A ring-shaped brake piston needs an inner wall to seal on, and the shaft's tail bearing needs a seat in the same place; this part is both, in 120 brakes a year. From the brake body's mounting face, the body offers an 88 mm bore through a floor that ends at 10 mm; the piston, bore 92.2 mm, carries an O-ring at 13 to 17 mm and moves 0.6 mm under air at 0.6 MPa; and the bearing, 78 mm outside and 10 mm wide, lies at 15 to 25 mm, must be able to slide along the axis, and enters from the mounting face. The shaft inside is 63 mm across.

The sleeve has to be tight in the body, smooth for the O-ring and free for the bearing. I turn it from C45 tube and grind seat, sealing wall and bearing bore in one holding, so all three run true.

It presses into the body with 0.04 mm of interference on diameter, helped by sealant. A shoulder from 88.04 to 92 mm stops it on the floor at 10 mm. The 92 mm wall then runs to 26 mm, past the O-ring's whole travel.

Pressing squeezes the bore over the first 10 mm, just where the bearing has to pass. That length is therefore opened to 79 mm, up to about 13.5 mm. The bearing's seat begins at 14 mm, beyond the press fit, and is ground to 78.03 mm. The bearing slides in by hand and floats as the shaft warms.

The front end stops 0.5 mm short of the mounting face. The wall is 7 mm at the bearing.

The model, in build123d:

```python
"""Clamp sleeve."""

from build123d import *

FIT = 0.02
TAIL_OUT = 39
TAIL_AT = 15
CYLINDER_FLOOR = 10
SLEEVE_TOP = 26
PISTON_IN = 46
SLEEVE_SEAT = 44  # the cylinder's inner wall is a sleeve, so that both sealing walls can be ground; it is pressed in with sealant
SLEEVE_RELIEF, TAIL_SEAT, TAIL_SEAT_AT = TAIL_OUT + 0.5, TAIL_OUT + 0.015, TAIL_AT - 1
SLEEVE = [(SLEEVE_RELIEF, 0.5, 0.5), (SLEEVE_SEAT + FIT, 0.5, 0.8), (SLEEVE_SEAT + FIT, CYLINDER_FLOOR), (PISTON_IN, CYLINDER_FLOOR, 0.3), (PISTON_IN, SLEEVE_TOP, 1), (TAIL_SEAT, SLEEVE_TOP, 0.5),
          (TAIL_SEAT, TAIL_SEAT_AT), (SLEEVE_RELIEF, TAIL_SEAT_AT - 0.5)]


def nearest(sketch, points):
    return [sketch.vertices().sort_by_distance((*p[:2], 0))[0] for p in points]


def outline(points):
    """A polygon; a third number rounds that corner."""
    with BuildSketch() as sketch:
        with BuildLine():
            Polyline([p[:2] for p in points], close=True)
        make_face()
        for p in points:
            if len(p) > 2:
                fillet(nearest(sketch, [p]), p[2])
    return sketch.sketch


def chamfered(profile):
    """A turned section's corners, with its chamfers worked in."""
    points = []
    for before, p, after in zip(profile[-1:] + profile[:-1], profile, profile[1:] + profile[:1]):
        here = Vector(*p[:2])
        points += [here + (Vector(*q[:2]) - here).normalized() * p[2] for q in (before, after)] if len(p) > 2 else [here]
    return [(p.X, p.Y) for p in points]


def section(profile):
    return Plane.XZ * outline(chamfered(profile))


with BuildPart() as part:
    revolve(section(SLEEVE), Axis.Z)

result = part.part
```
